We need the circuit board of a small two-wheeled line-following car; it is also the chassis. Datum: middle of the tail edge, x forward, y sideways.

Two upright motors stand on top at x 15.3, y ±18.7, each with a 6.15 mm boss and M1.7 screws 6.2 mm either side in y. Four axle bearings hang below at x 28.3, y ±6.5 and ±26.5, each with a 2.2 mm screw and two keys, 1.1 mm wide and 3.8 mm over both, along y. Together they set a worm mesh to 0.1 mm. A 22 x 1.6 mm gear turns at x 28.3, y ±18.7, its axle 9 mm below the board. Wheels, 27.4 mm across, start at y ±30.

An M5 skid goes at x 94.5, with line sensors beside it. There are 22 through-hole parts, including a lamp at each front corner. A 57.2 x 31 mm battery holder is taped on top at x 51.8, its long side across the board. Two wires come from it and two from each motor, all soldered to the board. The car must fit 120 x 85 mm. Yearly need: 100,000.

The board has to hold the motors and bearings in register, so both sets of holes are cut in one set-up in 1.6 mm FR4. The motor boss gets a 6.2 mm hole and each bearing screw 2.25 mm, which leaves 0.05 mm of play. Round each bearing screw a 1.2 x 3.9 mm keyway takes the keys and stops the bearing twisting. Its 0.5 mm corners suit a small router.

The tyres rise past the board, so its waist is 59 mm wide and clears the wheels by 0.5 mm a side. At the underside the gear is 12.6 mm long. Its slot is 16.5 x 3 mm, with 0.7 mm free on each face.

Ahead of the wheels the outline widens into two ears, 73.5 mm across, for the lamps. The nose is round, with a 53 mm radius. The skid has a 5.3 mm hole. Lead holes are 0.75 to 1 mm, to suit each part. Two 3 mm holes in the middle stay empty.

The model, in CadQuery:

```python
"""Board."""

import math
import cadquery as cq

SIDES = (1, -1)  # left, right
BOARD_L, BOARD_T = 104, 1.6
WAIST_W = 59
TAIL_W, TAIL_L, TAIL_CORNER_R, TAIL_ROOT_R = 70.5, 11.5, 0.8, 2.5
NOTCH_MOUTH_W, NOTCH_FLOOR_W, NOTCH_L = 26.5, 20, 3
NOSE_R = 53
EAR_ROOT_X, EAR_RAKE, EAR_ROOT_R, EAR_TIP_R = 82.8, 20, 5.5, 3.3
SLOT_X, SLOT_L, SLOT_W, SLOT_R = 29, 16.5, 3, 1
SPARE_HOLE_X, SPARE_HOLE_D, SPARE_HOLE_PITCH = 51.2, 3, 13
BOSS_HOLE_D, MOTOR_SCREW_HOLE_D, SLEEVE_SCREW_HOLE_D, SKID_HOLE_D = 6.2, 2, 2.25, 5.3  # motor boss and sleeve screws, with 0.05 of play, set the worm's mesh
MODULE = 0.5
GEAR_TEETH = 42
WORM_D = 6
WORM_PITCH_D = WORM_D - 2 * MODULE
CENTRE_DISTANCE = (MODULE * GEAR_TEETH + WORM_PITCH_D) / 2
KEY_W = 1.1
KEY_SPAN = 3.8
KEY_R = 0.45
KEY_PLAY = 0.1
MOTOR_SCREW_PITCH = 12.4
PITCH = 2.54
RESISTOR_PITCH = 3 * PITCH
LDR_PITCH = 3.4
CAPACITOR_PITCH = 3.5
DIP_ROWS = 3 * PITCH
TRIMMER_PITCH = 5
TRIMMER_LEG_X = -2
SWITCH_PITCH = 2.5
SWITCH_ROWS = 5
AXLE_X = 28.3
MOTOR_X, MOTOR_Y = AXLE_X - CENTRE_DISTANCE, 18.7
INNER_SLEEVE_Y, OUTER_SLEEVE_Y = 6.5, 26.5
SKID_X = 94.5
SWITCH_X, CHIP_X, BASE_RESISTOR_X, TRANSISTOR_X, TRIMMER_X = 14.2, 73, 73.8, 79.2, 81.2
RESISTOR_X, LED_RESISTOR_X, PHOTORESISTOR_X, CAPACITOR_X, FLOOR_LED_X = 87.5, 91.8, 92.3, 97.5, 98.3
RIGHT_DIVIDER_Y, LEFT_DIVIDER_Y, RIGHT_BASE_Y, LEFT_BASE_Y = -9.8, 8, -18.8, 16.7  # these four resistors are not mirrored
TRIMMER_Y, SENSOR_Y, CAPACITOR_Y, TRANSISTOR_Y, RESISTOR_Y, LAMP_Y = 9.5, 10.5, 16.5, 21.5, 22.5, 33.7
MOTOR_PADS_X, MOTOR_PADS_Y, SUPPLY_PADS_X, SUPPLY_PADS_Y = 34, 10.6, 69.8, -24
PATTERNS = {
    "resistor": (0.8, [(-RESISTOR_PITCH / 2, 0), (RESISTOR_PITCH / 2, 0)]),
    "led": (0.9, [(-PITCH / 2, 0), (PITCH / 2, 0)]),
    "photoresistor": (0.8, [(-LDR_PITCH / 2, 0), (LDR_PITCH / 2, 0)]),
    "capacitor": (0.8, [(-CAPACITOR_PITCH / 2, 0), (CAPACITOR_PITCH / 2, 0)]),
    "transistor": (0.75, [(-PITCH / 2, 0), (0, PITCH / 2), (PITCH / 2, 0)]),
    "socket": (0.8, [(s * (1.5 - k) * PITCH, s * DIP_ROWS / 2) for s in SIDES for k in range(4)]),
    "trimmer": (1, [(TRIMMER_LEG_X, -TRIMMER_PITCH / 2), (TRIMMER_LEG_X + TRIMMER_PITCH, 0), (TRIMMER_LEG_X, TRIMMER_PITCH / 2)]),
    "switch": (0.9, [(s * SWITCH_ROWS / 2, k * SWITCH_PITCH) for s in SIDES for k in (1, 0, -1)]),
    "wires": (1, [(-PITCH / 2, 0), (PITCH / 2, 0)]),
}
PARTS = {
    "SW1": ("switch", SWITCH_X, 0, 0),
    "U1": ("socket", CHIP_X, 0, 0),
    "RV1": ("trimmer", TRIMMER_X, -TRIMMER_Y, 0),
    "RV2": ("trimmer", TRIMMER_X, TRIMMER_Y, 0),
    "Q1": ("transistor", TRANSISTOR_X, -TRANSISTOR_Y, 180),
    "Q2": ("transistor", TRANSISTOR_X, TRANSISTOR_Y, 0),
    "R5": ("resistor", LED_RESISTOR_X, -RESISTOR_Y, 90),
    "R6": ("resistor", LED_RESISTOR_X, RESISTOR_Y, 90),
    "R7": ("resistor", RESISTOR_X, RIGHT_DIVIDER_Y, -90),
    "R8": ("resistor", RESISTOR_X, LEFT_DIVIDER_Y, 90),
    "R9": ("resistor", BASE_RESISTOR_X, RIGHT_BASE_Y, -90),
    "R10": ("resistor", BASE_RESISTOR_X, LEFT_BASE_Y, 90),
    "R11": ("resistor", RESISTOR_X, -RESISTOR_Y, -90),
    "R12": ("resistor", RESISTOR_X, RESISTOR_Y, 90),
    "R13": ("photoresistor", PHOTORESISTOR_X, -SENSOR_Y, 90),
    "R14": ("photoresistor", PHOTORESISTOR_X, SENSOR_Y, -90),
    "C1": ("capacitor", CAPACITOR_X, -CAPACITOR_Y, 0),
    "C2": ("capacitor", CAPACITOR_X, CAPACITOR_Y, 0),
    "D1": ("led", RESISTOR_X, -LAMP_Y, 90),
    "D2": ("led", RESISTOR_X, LAMP_Y, -90),
    "D3": ("led", FLOOR_LED_X, -SENSOR_Y, -90),
    "D4": ("led", FLOOR_LED_X, SENSOR_Y, 90),
    "M1": ("wires", MOTOR_PADS_X, -MOTOR_PADS_Y, 90),
    "M2": ("wires", MOTOR_PADS_X, MOTOR_PADS_Y, -90),
    "BT1": ("wires", SUPPLY_PADS_X, SUPPLY_PADS_Y, 90),
}
MOTOR_SCREWS = [(MOTOR_X, s * MOTOR_Y + k * MOTOR_SCREW_PITCH / 2) for s in SIDES for k in SIDES]
SLEEVES = [(AXLE_X, s * y) for s in SIDES for y in (OUTER_SLEEVE_Y, INNER_SLEEVE_Y)]
SPARE_HOLES = [(SPARE_HOLE_X + s * SPARE_HOLE_PITCH / 2, 0) for s in SIDES]


def leads_of(ref):
    """The places of a part's holes on the board, from pin 1 on."""
    pattern, x, y, turn = PARTS[ref]
    place = cq.Location((x, y, 0), (0, 0, 1), turn)
    return [(place * cq.Location((px, py, 0))).toTuple()[0][:2] for px, py in PATTERNS[pattern][1]]


def rounded_bars(places, length, width, radius):
    """Bars as thick as the board, with rounded corners, length along x."""
    return cq.Workplane("XY").pushPoints(places).rect(length, width).extrude(BOARD_T).edges("|Z").fillet(radius)


def board_outline():
    """Tail ears, waist, swept front ears and round nose, with the two gear slots and the four keyed screw holes."""
    nose_centre = cq.Vector(BOARD_L - NOSE_R, 0, 0)
    ear_root = cq.Vector(EAR_ROOT_X, WAIST_W / 2, 0)
    rake = cq.Vector(math.sin(math.radians(EAR_RAKE)), math.cos(math.radians(EAR_RAKE)), 0)
    along = (ear_root - nose_centre).dot(rake)
    ear_tip = ear_root + rake * (math.sqrt(along ** 2 + NOSE_R ** 2 - (ear_root - nose_centre).Length ** 2) - along)
    corners = [((NOTCH_L, NOTCH_FLOOR_W / 2), TAIL_CORNER_R), ((0, NOTCH_MOUTH_W / 2), TAIL_CORNER_R), ((0, TAIL_W / 2), TAIL_CORNER_R),
               ((TAIL_L, TAIL_W / 2), TAIL_CORNER_R), ((TAIL_L, WAIST_W / 2), TAIL_ROOT_R), ((ear_root.x, ear_root.y), EAR_ROOT_R), ((ear_tip.x, ear_tip.y), EAR_TIP_R)]
    left = [p for p, _ in corners]
    right = [(x, -y) for x, y in reversed(left)]
    outline = (
        cq.Workplane("XY")
        .polyline(right + left)
        .threePointArc((BOARD_L, 0), right[0])
        .close()
        .extrude(BOARD_T)
    )
    for (x, y), radius in corners:
        for s in SIDES:
            outline = outline.edges(cq.selectors.NearestToPointSelector((x, s * y, BOARD_T / 2))).fillet(radius)
    return (
        outline
        .cut(rounded_bars([(SLOT_X, s * MOTOR_Y) for s in SIDES], SLOT_L, SLOT_W, SLOT_R))
        # each keyway runs along y, through its screw's hole
        .cut(rounded_bars(SLEEVES, KEY_W + KEY_PLAY, KEY_SPAN + KEY_PLAY, KEY_R + KEY_PLAY / 2))
        .pushPoints(SLEEVES)
        .circle(SLEEVE_SCREW_HOLE_D / 2)
        .cutThruAll()
    )


BOARD_HOLES = [(BOSS_HOLE_D, [(MOTOR_X, s * MOTOR_Y) for s in SIDES]), (MOTOR_SCREW_HOLE_D, MOTOR_SCREWS),
               (SPARE_HOLE_D, SPARE_HOLES), (SKID_HOLE_D, [(SKID_X, 0)])]

part_holes = [(PATTERNS[PARTS[ref][0]][0], leads_of(ref)) for ref in PARTS]
board = board_outline()
for diameter, places in BOARD_HOLES + part_holes:
    board = board.pushPoints(places).circle(diameter / 2).cutThruAll()

result = board
```
